Wanted: the rear half of a small box that encloses a steel weight, behind a monitor. Datum: middle of the joint between the halves; x across, z up, y backwards.

- The front half's rim is 42 × 48 mm with 2 mm corners. Inside it a step 0.9 mm thick, its outer face 1.1 mm in from the rim, stands 1.2 mm proud of the joint and is to locate this part.
- The weight is a cylinder 30 mm across and 37 mm long, lying along x through the datum, so half of it is in here.
- A foam pad 30 × 10 mm, 3 mm thick when free, is stuck inside this part and should be squeezed by a third against the weight.
- The front half has four screw bosses, 4.6 mm across, ending at y 1.4, at x ±10, z ±20. The screws are 2.2 × 8 mm, with heads 4.2 mm across, and need 6 mm of thread in them.
- Nothing limits the room behind. 60,000 a year; wrong assembly should be impossible.

The weight reaches back to y 15. Adding 2 mm for the squeezed foam and a 2 mm wall puts the back at y 19. The part is an ABS moulding with a straight pull, and 11 mm radii at top and bottom follow the weight's roundness.

The screws are short, so their heads must sit deep. Wells 4.8 mm wide run in from the back and end in a 2 mm floor, which leaves 6 mm of each screw for the front half. Pins in the mould form them, with 1° of draft. The bosses round them are 7.6 mm across, and at z ±20 they pass the weight with about 1 mm to spare.

A rebate 1.4 mm deep takes the 1.2 mm step with 0.2 mm to spare in depth and 0.1 mm at each side. Top and bottom are alike, so the cover fits either way up and cannot be put on wrongly.

CAD program (FreeCAD, mm):

```python
"""Leg cover. It fits either way up. The origin lies 38 mm (LEG_L) above the middle of the joint."""

from math import radians, tan

import FreeCAD as App
import Part
from FreeCAD import Vector

DRAFT = 1
PLAY = 0.2
SCREW_HOLE = 2.4
WELL_D = 4.8
WELL_BOSS_D = 7.6
WELL_FLOOR = 2
LEG_L, LEG_W, LEG_H, LEG_T = 38, 42, 48, 2
LEG_TOP, LEG_BOTTOM = LEG_H / 2 - LEG_L, -LEG_H / 2 - LEG_L
WEIGHT_D = 30
WEIGHT_GAP = 2
LEG_BACK, BACK_R = WEIGHT_D / 2 + WEIGHT_GAP + LEG_T, 11
CRADLE_X = 10
LEG_SCREWS = [(x, z - LEG_L) for z in (20, -20) for x in (-CRADLE_X, CRADLE_X)]
STEP_W, STEP_H = 0.9, 1.2


def prism(points, direction):
    """A closed outline, extruded."""
    return Part.Face(Part.makePolygon(points + points[:1])).extrude(direction)


def posts(y, d):
    """Round bosses or wells that start at y and widen towards the back."""
    return Part.makeCompound(
        [
            Part.makeCone(
                d / 2,
                d / 2 + LEG_BACK * tan(radians(DRAFT)),
                LEG_BACK,
                Vector(x, y, z),
                Vector(0, 1, 0),
            )
            for x, z in LEG_SCREWS
        ]
    )


def leg_half(inset=0):
    """The rear half of the leg, or the room inside it."""
    top, bottom, draft = LEG_TOP - inset, LEG_BOTTOM + inset, LEG_BACK * tan(radians(DRAFT))
    back = LEG_BACK - inset
    side = LEG_W / 2 - inset
    narrow = side - LEG_L * tan(radians(DRAFT))
    width = prism(
        [
            Vector(-side, 0, 0),
            Vector(side, 0, 0),
            Vector(narrow, LEG_L, 0),
            Vector(-narrow, LEG_L, 0),
        ],
        Vector(0, 0, -2 * LEG_L),
    )
    half = prism(
        [
            Vector(-LEG_W, 0, top),
            Vector(-LEG_W, 0, bottom),
            Vector(-LEG_W, back, bottom + draft),
            Vector(-LEG_W, back, top - draft),
        ],
        Vector(2 * LEG_W, 0, 0),
    )

    # The two long edges at the back
    back_edges = [
        e for e in half.Edges
        if abs(e.CenterOfMass.x) < 1 and e.CenterOfMass.y > back - 0.01
    ]
    half = half.makeFillet(BACK_R - inset, back_edges).common(width)

    # The outlines of both sides, save where the halves meet
    side_edges = [
        e for e in half.Edges
        if abs(e.CenterOfMass.x) > 1 and e.CenterOfMass.y > 0.01
    ]
    return half.makeFillet(max(LEG_T - inset, 0.5), side_edges)


def leg_rim(inset, depth):
    """The leg's outline where its halves meet, as a block of the given depth."""
    w, h = LEG_W - 2 * inset, LEG_H - 2 * inset
    block = Part.makeBox(w, depth, h, Vector(-w / 2, 0, -LEG_L - h / 2))
    corners = [e for e in block.Edges if abs(e.CenterOfMass.y - depth / 2) < 0.01]
    return block.makeFillet(LEG_T - inset, corners)


floor = STEP_H + PLAY + WELL_FLOOR
bosses = posts(0, WELL_BOSS_D).common(leg_half(LEG_T / 2))
cover = leg_half().cut(leg_half(LEG_T)).fuse(bosses)

# Rebate for the shell's step
cover = cover.cut(leg_rim(LEG_T - STEP_W - PLAY / 2, STEP_H + PLAY))

# Wells for the screws' heads
screw_holes = Part.makeCompound(
    [
        Part.makeCylinder(SCREW_HOLE / 2, floor, Vector(x, 0, z), Vector(0, 1, 0))
        for x, z in LEG_SCREWS
    ]
)
cover = cover.cut(posts(floor, WELL_D)).cut(screw_holes)

result = cover.removeSplitter()
Part.show(result)
```
